- Edge of a serving robot's top tray: it keeps dishes and spilt soup on, and guests lean on it.
- Datum: the robot's upright axis, and the underside of the tray's floor.
- Floor: 1.2 mm steel, a circle of 268.8 mm radius with side flats 497.6 mm apart and 10 mm corners. The part is welded round it without a break.
- Nothing may stand outside a circle of 540 mm with flats 500 mm apart.
- Two ribs under the floor end 5 mm inside the part, 40 mm ahead of the axis and 100 mm behind it.
- A column rises through the tray at the rear and hides what lies behind it from the front.
- Load: 200 N straight down on a side, 20 mm behind the axis.
- 300 a year.

A closed band round the floor stops spills and stiffens the tray's edge. It is a strip of 1.2 mm DC01, about 1.68 m long and 16 mm high, curved round the floor and welded shut. At 1.2 mm it fills the space between floor and permitted outline exactly.

The floor lies inside its lower edge, so 14.8 mm stands above it. That holds a spill, and a hand can still lift a plate over it.

For the leaning guest I take the rim alone as a beam between the ribs, 140 mm apart: 200 x 60 x 80 / 140 = 6,860 N mm, on a modulus of 50 mm³ with the upper edge rounded, gives 137 MPa. The floor helps, but must carry the load on to the ribs: to be tested.

The upper edge has to suit that guest's hand: plain sheet would meet it 1.2 mm wide with two square corners, which can cut. Both corners are therefore rounded to 0.5 mm along the whole strip before it is curved, and the weld between its ends is dressed to the same shape.

The strip's ends meet at the middle of the rear arc, behind the column. There the joint is out of sight from the front and away from any corner bend.

The part in OpenSCAD (millimetres):

```openscad
// Top tray rim.

$fn = 720;

SKIN = 1.2;        // sheet of the rim and of the floor
PLAN_R = 270;
HALF_WIDTH = 250;
CORNER_R = 11.2;   // where the arcs meet the flats
CORNER_LAND = 2;   // straight between a rolled arc and its corner
WELD_SEAM = 0.1;   // where a closed band meets itself
RIM_H = 16;
EDGE_R = 0.5;      // both corners of the upper edge, where guests lean
EDGE_STEPS = 8;

reach = PLAN_R - CORNER_R;
arc = asin((HALF_WIDTH - CORNER_R) / norm([reach, CORNER_LAND])) - atan2(CORNER_LAND, reach);
corner_centre = [HALF_WIDTH - CORNER_R, CORNER_LAND * sin(arc) - reach * cos(arc)];

function outward(a) = [sin(a), -cos(a)];
function flip(stations, sx, sy) = [for (s = stations) [for (v = s) [sx * v[0], sy * v[1]]]];
function backwards(list) = [for (i = [len(list) - 1 : -1 : 0]) list[i]];

// A quarter of the circle with two flats, as [point, outward normal]
rolled_steps = ceil($fn * arc / 360);
corner_steps = ceil($fn * (90 - arc) / 360);
quarter = concat(
    [for (i = [1 : rolled_steps])
        let (n = outward(arc * i / rolled_steps)) [PLAN_R * n, n]],
    [for (i = [0 : corner_steps])
        let (n = outward(arc + (90 - arc) * i / corner_steps)) [corner_centre + CORNER_R * n, n]]
);

// Counterclockwise from one side of the weld seam to the other
plan = concat(
    [[[-WELD_SEAM / 2, PLAN_R], [0, 1]]],
    flip(quarter, -1, -1),
    backwards(flip(quarter, -1, 1)),
    [[[0, -PLAN_R], [0, -1]]],
    quarter,
    backwards(flip(quarter, 1, -1)),
    [[[WELD_SEAM / 2, PLAN_R], [0, 1]]]
);

// Section of the strip, as [inset, height]
edge_angles = [for (i = [0 : EDGE_STEPS]) 90 * i / EDGE_STEPS];
section = concat(
    [[0, 0]],
    [for (t = edge_angles)
        [EDGE_R - EDGE_R * cos(t), RIM_H - EDGE_R + EDGE_R * sin(t)]],
    [for (t = backwards(edge_angles))
        [SKIN - EDGE_R + EDGE_R * cos(t), RIM_H - EDGE_R + EDGE_R * sin(t)]],
    [[SKIN, 0]]
);

module wall_band(path, profile) {
    m = len(profile);
    last = len(path) - 1;
    points = [for (s = path, p = profile)
        let (xy = s[0] - p[0] * s[1]) [xy[0], xy[1], p[1]]];
    sides = [for (i = [0 : last - 1], j = [0 : m - 1])
        let (k = (j + 1) % m, a = i * m, b = a + m)
        each [[a + j, a + k, b + k], [a + j, b + k, b + j]]];
    ends = [
        [for (j = [m - 1 : -1 : 0]) j],
        [for (j = [0 : m - 1]) last * m + j]
    ];
    polyhedron(points = points, faces = concat(sides, ends), convexity = 4);
}

wall_band(plan, section);
```
